A toy rover folds its wheels through a gear that must slip at about 60 mN m when a child forces them. This hub sits inside that gear and turns the wheel frame's spindle.

Datum: the hub's front face, on its axis; distances run aft.

- Spindle: 5.0 mm, right through. A 1.5 mm cross pin at 1.4 mm sticks out on one side only, to 4.2 mm from the axis. It is a press fit and must not creep out.
- Gear: acetal, 42 teeth, 3.4 mm wide from the datum, bore 13.35 mm, with a front recess of 8.8 mm radius, 0.8 deep. Four sprung vees reach in to 6.35 mm radius, with flanks at 33 degrees to the tangent, 12.9 degrees either side of two opposite points. It must not slide forward.
- Behind: a fixed bulkhead, with its bearing face at 4.6 mm. Two upright 3 mm bosses on it, tapered to 2.8 mm at the height of the axis, are centred 4.7 mm either side of the axis and 5.3 mm aft. They stand forward to 3.8 mm and keep the gear from sliding aft; the hub must pass between them. In front: a wheel carrier at -0.2.

However the gear is meshed, the error must be whole clicks. We need 120,000 a year.

The springs are in the gear, so the hub only has to be round, notched and keyed. Nylon suits it: it is tough, and it runs well against an acetal gear.

The drum is 13.2 mm across, 0.15 mm under the gear's bore. It has 42 notches, one for each gear tooth, so a gear put in a tooth out is exactly one click out. The notches are 0.25 mm deep and match the vees.

A flange of 7 mm radius and 0.8 mm thick sits in the gear's recess and keeps the gear from sliding forward.

The cross pin lies in a slot 1.6 mm wide. At 60 mN m it presses with 60 / 3.35 = 18 N. The slot's end is 0.15 mm beyond the pin, so the pin cannot creep out.

The back is hollowed 1.4 mm deep, and a sleeve 6.6 mm across, split by the slot, runs on to 4.5 mm. It guides the hub on the spindle and stops 0.1 mm short of the bearing. At its end the round bosses are 4.7 - √(1.4² - 0.8²) = 3.55 mm from the axis, so the sleeve, 3.3 mm in radius, clears each by 0.25 mm.

CAD program (CadQuery, mm):

```python
"""Clutch hub. Keyed by the drive pin, which its slot also traps. The gear lies between its flange and the bosses of the bulkhead."""

import math
import cadquery as cq

WALL = 0.8  # nylon
DRAFT = 0.6  # degrees
BOSS_D = 3.0
SWIVEL_TEETH = 42
PIN_D = 1.5
SPINDLE_D = 5.0
END_PLAY = 0.1
SWIVEL_GEAR_Y = -27.3
SWIVEL_GEAR_W = 3.4
FLANGE_R, FLANGE_T = 7.0, 0.8
CLUTCH_R, SLIP_FIT = 6.6, 0.15  # the hub's drum, and the play on a diameter
NOTCHES, DETENT_H, DETENT_FLANK = SWIVEL_TEETH, 0.25, 33  # a notch for each tooth: however the gears are put in, the sides differ by whole clicks
DRIVE_PIN_OUT = 4.2
BULKHEAD_Y = 22
BULKHEAD_T = 1.4


def boss(x, y, root, end, d=BOSS_D):
    """A round, drafted post from the height of its root to that of its end."""
    length = abs(end - root)
    return cq.Solid.makeCone(
        d / 2,
        d / 2 - length * math.tan(math.radians(DRAFT)),
        length,
        cq.Vector(x, y, root),
        cq.Vector(0, 0, math.copysign(1, end - root)),
    )


def detent(height):
    """A vee that points at the axis from +x."""
    apex, deep = CLUTCH_R - DETENT_H, DETENT_H + SLIP_FIT
    half = deep / math.tan(math.radians(DETENT_FLANK))
    return (
        cq.Workplane("XY")
        .polyline([(apex, 0), (apex + deep, -half), (apex + deep, half)])
        .close()
        .extrude(height)
        .val()
    )


length, floor = -SWIVEL_GEAR_Y - BULKHEAD_Y - BULKHEAD_T / 2 - END_PLAY, 2.0

notch = detent(SWIVEL_GEAR_W)
notches = (
    cq.Workplane("XY")
    .polarArray(0, 180 / NOTCHES, 360, NOTCHES)
    .eachpoint(lambda loc: notch.moved(loc))
)
drum = cq.Workplane("XY").circle(CLUTCH_R).extrude(SWIVEL_GEAR_W).cut(notches)

# The bore and the pin's slot widen towards the end of the boss
bore_r = (SPINDLE_D + SLIP_FIT) / 2
slot_l, slot_w = 2 * (DRIVE_PIN_OUT + SLIP_FIT), PIN_D + 0.1
widen = length * math.tan(math.radians(DRAFT / 2))
bore = (
    cq.Workplane("XY")
    .circle(bore_r)
    .workplane(offset=length)
    .circle(bore_r + widen)
    .loft(ruled=True)
)
slot = (
    cq.Workplane("XY")
    .rect(slot_l, slot_w)
    .workplane(offset=length)
    .rect(slot_l + 2 * widen, slot_w + 2 * widen)
    .loft(ruled=True)
)

result = (
    cq.Workplane("XY")
    .circle(FLANGE_R)
    .extrude(FLANGE_T)
    .union(drum)
    .cut(cq.Workplane(obj=boss(0, 0, SWIVEL_GEAR_W, floor, 2 * (CLUTCH_R - DETENT_H - WALL))))
    .union(cq.Workplane(obj=boss(0, 0, floor, length, SPINDLE_D + 1.6)))
    .cut(bore)
    .cut(slot)
)
```
